A gear motor drives the roller of a tray sealer through a toothed belt. This part hangs the motor behind the machine's left side plate and lets the belt be tensioned. The datum is the motor's axis, in the plane of the plate's outer face.
- The motor's face lies in that plane, with its gearbox inboard. It has a 13 mm pilot and four M4 threads, 15 mm to either side, 13 below and 35 above the axis. The gearbox reaches 18 mm below the axis.
- The side plate is 12 mm thick and ends 26 mm in front of the axis. Its M5 threads are 40 mm in front and 5 above, and 44 in front and 38 below.
- The motor's pulley begins 3.5 mm outboard. The belt's middle is at 11 mm and pulls forward with 81 N.
- The motor must shift by 4 mm each way, be finely set and then locked.
- It sits in a dry bay.
- 400 a year.

Space beside the pulley decides the thickness. The pulley starts 3.5 mm from the motor's face, so a 2.5 mm plate leaves 1 mm free. I use DC01 steel, laser-cut, bent once and zinc-plated.

The belt pulls 9.8 mm outside the plate's middle and bends it. At the front motor screws 57 mm of its height remain, so that gives 81 x 9.8 / (57 x 2.5² / 6) = 13 MPa, which is low for steel.

Two level slots, 14 x 5.5 mm, fit over the side plate's threads and give just over 4 mm each way. For fine setting, a tab is bent inboard with an M3 thread, 8.5 mm from the plate's outer side. A screw through it pushes on the middle of the side plate's rear edge and drives the motor back. A nut then locks it.

The tab sits 10 mm below the gearbox. A notch separates it from the motor's part of the plate by 6 mm, so it can be bent without distorting the mounting face. A 14 mm hole clears the pilot.

The part in CadQuery (millimetres):

```python
"""Motor bracket. Origin on the motor's axis, in the bracket's outboard face, 2.5 mm outboard of the brief's datum.

x runs to the rear, y up and z inboard. The tab carries the screw that tensions the belt.
"""

import cadquery as cq

CLEAR = {3: 3.4, 4: 4.5, 5: 5.5}
PLATE = 12
BRACKET_T, BRACKET_SLOTS, BRACKET_TAB, JACK_V = 2.5, [(-40, 5), (-44, -38)], -14, -39
MOTOR_SCREWS = [(u, v) for u in (-15, 15) for v in (-13, 35)]

plate = (
    cq.Workplane("XY")
    .polyline([(-56, -50), (-20, -50), (-20, -22), (23, -22), (23, 44), (-56, 44)])
    .close()
    .extrude(BRACKET_T)
    .edges("|Z")
    .edges("<X or >X")
    .fillet(4)
    .faces(">Z")
    .workplane(origin=(0, 0, 0))
    .hole(2 * 7)
    .pushPoints(MOTOR_SCREWS)
    .hole(CLEAR[4])
    .pushPoints(BRACKET_SLOTS)
    .slot2D(14, CLEAR[5])
    .cutThruAll()
)

tab = (
    cq.Workplane("XZ", origin=(0, JACK_V, 0))
    .polyline([
        (BRACKET_TAB + BRACKET_T, 18),
        (BRACKET_TAB + BRACKET_T, 0),
        (-24, 0),
        (-24, BRACKET_T),
        (BRACKET_TAB, BRACKET_T),
        (BRACKET_TAB, 18),
    ])
    .close()
    .extrude(11, both=True)
    .edges(cq.selectors.NearestToPointSelector((BRACKET_TAB, JACK_V, BRACKET_T)))
    .fillet(BRACKET_T)
    .edges("|Y")
    .edges(">X and <Z")
    .fillet(2 * BRACKET_T)
)

jack_hole = (
    cq.Workplane("YZ", origin=(BRACKET_TAB, JACK_V, BRACKET_T + PLATE / 2))
    .circle(1.5)
    .extrude(2 * BRACKET_T)
)

result = plate.union(tab).cut(jack_hole)
```
